A small charger module has to be fixed upright inside a plastic housing, and we want no screws for it. What goes between module and wall is yours to design.

The module is a bare-backed board, 25 × 17 mm, standing on its long edge; with its fuse it weighs about 2 g. Take its lower edge as datum. The wall behind it is printed plastic, flat, longer than the module, and ends 14.8 mm up between two taller catches, so the module's top edge stands free there. The gap between board and wall is 1 mm. Behind the wall, under a cover, lies a lithium pouch battery with a plug of its own; the two leads of its thermistor cross the top of the wall to the module's upper edge.

The module loses about 0.3 W while charging. It must come off with a blade if it fails. One per set, ten sets a year.

Double-sided foam tape, 1 mm thick, fills the gap, evens out the printed wall's layer lines and bonds both faces in one move. For 2 g that is ample, and a blade can part it later. First unplug the battery and unsolder the thermistor's leads from the module; then, with the battery's cover left on, guide the blade down along the back of the board, never into the wall, since a pierced cell can catch fire.

The pad is 22 × 12 mm. Centred on the board, it stays 1.5 mm inside the ends and 2.5 mm inside the long edges, so no adhesive shows where leads and dust could stick. Its upper edge is then 14.5 mm up, just under the top of the wall, so all of it has backing.

The corners have a 2 mm radius, since square corners of foam tape are the first to lift. It is cut from the roll.

The model, in build123d:

```python
"""Charger pad. X runs along the board, Y up and Z from wall to board; the origin is the middle of the face on the wall, 8.5 mm above the board's lower edge."""

from build123d import *

FOAM_CORNER = 2
CHARGER_FOAM = (22, 12, 1)
size = CHARGER_FOAM

with BuildPart() as foam:
    with BuildSketch():
        RectangleRounded(*size[:2], FOAM_CORNER)
    extrude(amount=size[2])

result = foam.part
```
